Please design the floor of the mechanism cabinet on an indoor circuit breaker. It closes the welded box from below and holds the foot of the removable front cover. The mechanism hangs on the back wall, so the floor doesn't carry it.

Sizes in mm, from the back wall's outer face (x), the cabinet's middle (y) and the mounting face (z):

- Walls of 3 mm steel: inner faces at x 3 and y ±147. Nothing may reach below z 0.
- Front cover: inner face at x 179, with holes for M6 at y ±133, z 12.
- Oil damper: upright at x 136, y 96. Its 17 mm tail reaches down to z 2 and is adjusted from below.
- The mechanism slides in from the front, lifted 10.5. The damper's tail then passes at z 12.5, and a motor plate beside the near wall at z 21.5.

Expect some dust and condensation. 1,000 a year.

The floor closes a welded steel box, so it is mild steel sheet of the walls' 3 mm, laser cut, bent, welded in and powder coated with the cabinet.

The cover needs something upright to bolt to, but a lip right across would stop the damper's tail, which comes in only 12.5 mm up. I therefore keep the lip at the two corners only, as tabs 27 mm wide. They are 21 mm high, so the motor plate passes 0.5 mm above them. The cut between them runs 8 mm back from the front, 2 mm past the start of the bend, so the tabs fold freely.

Each tab has an 8.7 mm hole for a self-clinching M6 nut, since nobody can hold a loose nut behind a closed cover. The hole's edge is under 2 mm from the bend, which would pull it oval, so it is drilled after bending.

A 24 mm hole leaves 3.5 mm round the damper's tail and gives access from below.

The model, in FreeCAD:

```python
"""Cabinet floor."""

import math

import FreeCAD as App
import Part
from FreeCAD import Vector

CLINCH = {3: (4.2, 0.9, 6.3, 1.5), 4: (5.4, 0.9, 7.9, 2), 5: (6.4, 0.9, 8.7, 2), 6: (8.7, 0.9, 11, 4), 8: (10.5, 2.2, 12.7, 5.5)}  # self-clinching nuts: shank and body, across and long
BASE_X1 = 600
SHEET = 3
CAB_FRONT = 779
CAB_W = 300
CAB_IN = CAB_W / 2 - SHEET
COVER_SCREW_Y = 133
COVER_SCREW_Z = 12
FINGER = Vector(691, 86, 0)
FINGER_HEEL = Vector(45, -2.5, 0)
FINGER_HEEL_R = 5.5
BRAKE = FINGER + FINGER_HEEL - Vector(0, FINGER_HEEL_R, 0)
BRAKE_Y = 96
BRAKE_HOLE_D = 24


def patch(x0, x1, y0, y1, height, radius):
    block = Part.makeBox(x1 - x0, y1 - y0, height, Vector(x0, y0, 0))
    return block.makeFillet(radius, [e for e in block.Edges if e.BoundBox.ZLength > height / 2])


def folded(thickness, radius, start, corner, end):
    """The section of a sheet bent square along this middle line, with that inner radius."""
    a = (corner - start).normalize()
    b = (end - corner).normalize()
    half = thickness / 2
    centre = corner + (b - a) * (radius + half)
    diagonal = (a - b) * math.sqrt(0.5)
    outer = radius + thickness
    edges = [
        Part.LineSegment(start - b * half, centre - b * outer),
        Part.Arc(centre - b * outer, centre + diagonal * outer, centre + a * outer),
        Part.LineSegment(centre + a * outer, end + a * half),
        Part.LineSegment(end + a * half, end - a * half),
        Part.LineSegment(end - a * half, centre + a * radius),
        Part.Arc(centre + a * radius, centre + diagonal * radius, centre - b * radius),
        Part.LineSegment(centre - b * radius, start + b * half),
        Part.LineSegment(start + b * half, start - b * half),
    ]
    return Part.Face(Part.Wire([e.toShape() for e in edges]))


def drill(shape, d, way, depth, *places):
    for place in places:
        shape = shape.cut(Part.makeCylinder(d / 2, depth, place, way))
    return shape


front = CAB_FRONT - BASE_X1 - SHEET / 2
section = folded(SHEET, SHEET, Vector(SHEET, -CAB_IN, SHEET / 2), Vector(front, -CAB_IN, SHEET / 2), Vector(front, -CAB_IN, 21))
floor = section.extrude(Vector(0, 2 * CAB_IN, 0))

# the lip is left at the corners only, so that the mechanism slides in
floor = floor.cut(patch(CAB_FRONT - BASE_X1 - 8, CAB_FRONT - BASE_X1 + 10, 13 - COVER_SCREW_Y, COVER_SCREW_Y - 13, 30, 1.5))
floor = drill(floor, CLINCH[6][0], Vector(-1, 0, 0), SHEET, *[Vector(CAB_FRONT - BASE_X1, s * COVER_SCREW_Y, COVER_SCREW_Z) for s in (-1, 1)])
floor = drill(floor, BRAKE_HOLE_D, Vector(0, 0, 1), SHEET, Vector(BRAKE.x - BASE_X1, BRAKE_Y, 0))  # the closing damper's tail stands in it, and is set from below

result = floor
Part.show(result)
```
